A 53 mm round circuit board carrying 48 V is screwed down on a metal ledge inside a robot's tool flange, and this part keeps the soldered underside from touching the metal. The ledge is a flat ring, from a 38 mm well out to the wall of a 55 mm bore, and two M3 screws pass through it on a 45 mm circle, opposite each other. The screws clamp board and part together, in air of 0 to 50 °C; 3,000 are needed a year.

Only the ledge can short the board, so a flat ring is enough and the well stays open for whatever stands out under the board. I cut it from 0.5 mm PET sheet. PET insulates far beyond 48 V at this thickness, and it doesn't creep away under the screws as a soft foam would.

The ring is 54 mm outside: 0.5 mm beyond the board's edge all round, and 0.5 mm clear of the bore, so it drops in flat. Inside it is 34 mm, which lets it reach 2 mm past the ledge's edge, the place where a solder joint would most easily touch.

Two 3.4 mm holes take the screws, which also hold it in position, so it needs no adhesive. A steel-rule die cuts outline and holes in one stroke.

The part in CadQuery (millimetres):

```python
"""Tool board insulator. Parts the board's underside from the flange's ledge"""

import cadquery as cq

CLEAR = {2: 2.4, 3: 3.4, 4: 4.5, 5: 5.5, 6: 6.6}
TOOL = dict(well=19, board=26.5, board_screws=22.5, insulator=0.5)

insulator = (
    cq.Workplane("XY")
    .circle(TOOL["board"] + 0.5)
    .circle(TOOL["well"] - 2)
    .extrude(TOOL["insulator"])
    .pushPoints([(0, TOOL["board_screws"]), (0, -TOOL["board_screws"])])
    .circle(CLEAR[3] / 2)
    .cutThruAll()
)

result = insulator
```
